A rubber suction hose brings oil from a steel tank to a pump. It needs something on the tank to be pushed over and clamped to.

- Tank wall: 4 mm mild steel with a 34 mm hole. The joint must stay oil-tight under vibration.
- Hose: 38 mm bore, 50 mm outside.
- Two bolted clamps, each 20 mm wide, with their middles 29 and 54 mm from the wall's outer face.
- Flow: 90 L/min, under slight suction, so air must not get in. Keep the speed below 2 m/s.
- The hose must not creep off, yet a fitter has to push it on by hand.
- One per machine, 100 machines a year.

Air drawn in at this joint would harm the pump, so I want one turned piece with a smooth seat, welded to the tank all round. It is S235 tube, 80 mm long.

The bore is 32 mm. At 90 L/min the oil moves at 1.9 m/s, just under the limit, and 3 mm of wall remain under the clamps. A collar of 50 x 12 mm at the tank end gives the weld some metal and keeps its heat away from the seat. The seat is 38 mm in diameter and runs from 12 to 68 mm, so both clamps lie fully on it.

Behind them the hose has to pass a bead of 40 mm. It stands 1 mm proud and holds the hose back. Its outer end tapers to 36 mm, so the hose starts easily. The seat stays unpainted.

The model, in build123d:

```python
"""Suction spigot. A hose tail for DN 38: a collar for the weld, a seat for two clamps, and a bead with a lead-in."""

import math
from collections import namedtuple
from build123d import *

SUCTION_BORE = 38
SPIGOT_BORE = 32
SPIGOT_LENGTH = 80
SPIGOT_COLLAR = (50, 12)
SPIGOT_BEAD = (40, 12)
SIDE = Plane.XZ
PLAN = Plane.XY
Eye = namedtuple("Eye", "x y r")  # an outline wraps round this circle; a negative radius is a hollow


def polar(r, degrees, about=(0, 0)):
    return about[0] + r * math.cos(math.radians(degrees)), about[1] + r * math.sin(math.radians(degrees))


def heading(a, b):
    return math.degrees(math.atan2(b[1] - a[1], b[0] - a[0]))


def trace(nodes, closed=True):
    """Lines and arcs through corners (x, y), rounded corners (x, y, radius) and eyes, anticlockwise."""
    reach = [n.r if isinstance(n, Eye) else 0 for n in nodes]
    ways = []
    for k, a in enumerate(nodes):
        j = (k + 1) % len(nodes)
        ways.append(heading(a, nodes[j]) - math.degrees(math.asin((reach[j] - reach[k]) / math.dist(a[:2], nodes[j][:2]))))
    turns = []
    for k, node in enumerate(nodes):
        enter, leave = ways[k - 1], ways[k]
        if isinstance(node, Eye):
            sweep = (leave - enter) % 360 if node.r > 0 else -((enter - leave) % 360)
            turns.append([polar(node.r, enter - 90 + sweep * f, node) for f in (0, 0.5, 1)])
        elif len(node) == 3:
            sweep = (leave - enter + 180) % 360 - 180
            r = math.copysign(node[2], sweep)
            centre = polar(r, enter + 90, polar(-r * math.tan(math.radians(sweep / 2)), enter, node))
            turns.append([polar(r, enter - 90 + sweep * f, centre) for f in (0, 0.5, 1)])
        else:
            turns.append([tuple(node)])
    edges = []
    for k, turn in enumerate(turns):
        if len(turn) == 3:
            edges.append(Edge.make_three_point_arc(*turn))
        onward = turns[(k + 1) % len(turns)][0]
        if (closed or k < len(turns) - 1) and math.dist(turn[-1], onward) > 1e-4:
            edges.append(Edge.make_line(turn[-1], onward))
    return edges


def contour(*nodes):
    return Face(Wire(trace(nodes)))


def spin(profile, plane=PLAN, mode=Mode.ADD):
    """Revolves a profile of (radius, height) about the plane's normal."""
    revolve(plane.from_local_coords(SIDE.from_local_coords(contour(*profile))), Axis(plane.origin, plane.z_dir), mode=mode)


bore, seat, collar, bead, root = SPIGOT_BORE / 2, SUCTION_BORE / 2, SPIGOT_COLLAR[0] / 2, SPIGOT_BEAD[0] / 2, SPIGOT_LENGTH - SPIGOT_BEAD[1]
with BuildPart() as part:
    spin([(bore, 0), (collar, 0), (collar, SPIGOT_COLLAR[1]), (seat, SPIGOT_COLLAR[1]), (seat, root), (bead, root + 3), (bead, root + 6), (seat - 1, SPIGOT_LENGTH), (bore, SPIGOT_LENGTH)])

result = part.part
```
